- Closes the drum end of a mixer's engine cowl, round the shaft's rear support.
- Datum: deck top, on the centreline; sizes are (sideways, up) in mm.
- It fits inside a cowl sheet whose inner faces run through (±243, 0), (±355, 180), (±355, 460) and (±245, 570), with 8 mm bends.
- Behind it stands a bulkhead, solid from -135 to 120 up to a height of 245. M10 bolts come through it at (±190, 95) and (±220, 60).
- Two cowl tabs take M6 screws at (±110, 555).
- A bearing block, 116 mm across, is centred at (0, 340). Its seat is 130.3 mm wide, from 245 to 253 up. Under its round the block has a neck only 60 mm wide; a guard as wide as the seat stands behind it, from 253 to 340 up, and keeps fingers off the gear.
- The panel must come off upward with the block in place, once the cowl has slid off backward.
- No load but vibration and knocks. Rain, dust.
- 1,200 a year.

It is a cover, held at six points and backed by a bulkhead, so 1.5 mm DC01 sheet is enough. It is laser cut flat and powder coated.

The outline follows the inside of the cowl sheet, but its sides and top stand 1 mm in from it, which makes the corners 7 mm. With no gap there, paint and folding errors could jam the cowl as it slides over the panel from behind. What shapes the rest is removal: the panel has to lift off over the bearing block. I therefore cut one opening from the bottom edge up to the block. It is 230 mm wide up to 233 mm, where the bulkhead behind still overlaps it by at least 5 mm at the sides and 12 mm at the top.

Above that it narrows to 136.3 mm, 3 mm clear of the seat on each side, then tapers to the block. A 124 mm circle leaves 4 mm round the block itself. Nowhere below is the opening narrower than the block, so the panel slides up past it.

Four 11 mm holes take the M10 bolts, and two 7 mm holes the M6 screws.

The part in OpenSCAD (millimetres):

```openscad
// Front panel. Y is sideways and Z is up from the ground: the deck's top, the brief's datum, is at Z = 520.

$fn = 96;

THIN = 3;
PLATE = 5;
THICK = 8;
HOLE_6 = 7;
HOLE_10 = 11;
FIT_UP = 0.15;  // the gap on each side of a piece that is welded into another
AXIS_Z = 860;
BLOCK_D = 116;
BLOCK_H = 87;
SPINE_W = 120;
POST_HALF = SPINE_W / 2 + FIT_UP + PLATE;
POST_TOP = AXIS_Z - BLOCK_H - THICK;
DECK_Z = 520;
DECK_HALF = 240;
COWL_T = 2;
PANEL_T = 1.5;
COWL_BEND = 8;
COWL_SIDE = [[DECK_HALF + THIN, DECK_Z], [355, 700], [355, 980], [245, 1090]];
COWL_GAP = 1;  // lets the cowl slide over the panel in spite of paint and folding errors
// The cowl's inner faces, each moved in by the gap; the bottom edge stays at DECK_Z
GAP_DIRS = [[-1.18, 0], [-1, 0.29], [-1, -0.41], [-0.41, -1]];
PANEL_SIDE = [for (i = [0 : len(COWL_SIDE) - 1]) COWL_SIDE[i] + COWL_GAP * GAP_DIRS[i]];
COWL_TOP = COWL_SIDE[3][1] + COWL_T;
COWL_BOLTS = [for (s = [-1, 1], p = [[190, 615], [220, 580]]) [s * p[0], p[1]]];
TAB_BOLTS = [for (y = [-110, 110]) [y, COWL_TOP - COWL_T - 15]];
EPS = 0.01;

// A symmetric outline from its right half.
function mirrored(half) =
    concat(half, [for (i = [len(half) - 1 : -1 : 0]) [-half[i][0], half[i][1]]]);

// Rounded at the cowl's bends, with sharp corners at the deck
module panel() {
    r = COWL_BEND - COWL_GAP;
    foot = PANEL_SIDE[0];
    hull() {
        offset(r = r) offset(delta = -r) polygon(mirrored(PANEL_SIDE));
        polygon([foot, [0, DECK_Z + 1], [-foot[0], foot[1]]]);
    }
}

// round the pedestal and the pillow block
module opening() {
    polygon(mirrored([
        [115, DECK_Z - EPS],
        [115, POST_TOP - 12],
        [POST_HALF + 3, POST_TOP - 12],
        [POST_HALF + 3, POST_TOP + 30],
        [BLOCK_D / 2, AXIS_Z]
    ]));
}

module holes(points, d) {
    for (p = points) translate(p) circle(d = d);
}

rotate([90, 0, 90])
    linear_extrude(height = PANEL_T)
        difference() {
            panel();
            opening();
            translate([0, AXIS_Z]) circle(d = BLOCK_D + 8, $fn = 192);
            holes(COWL_BOLTS, HOLE_10);
            holes(TAB_BOLTS, HOLE_6);
        }
```
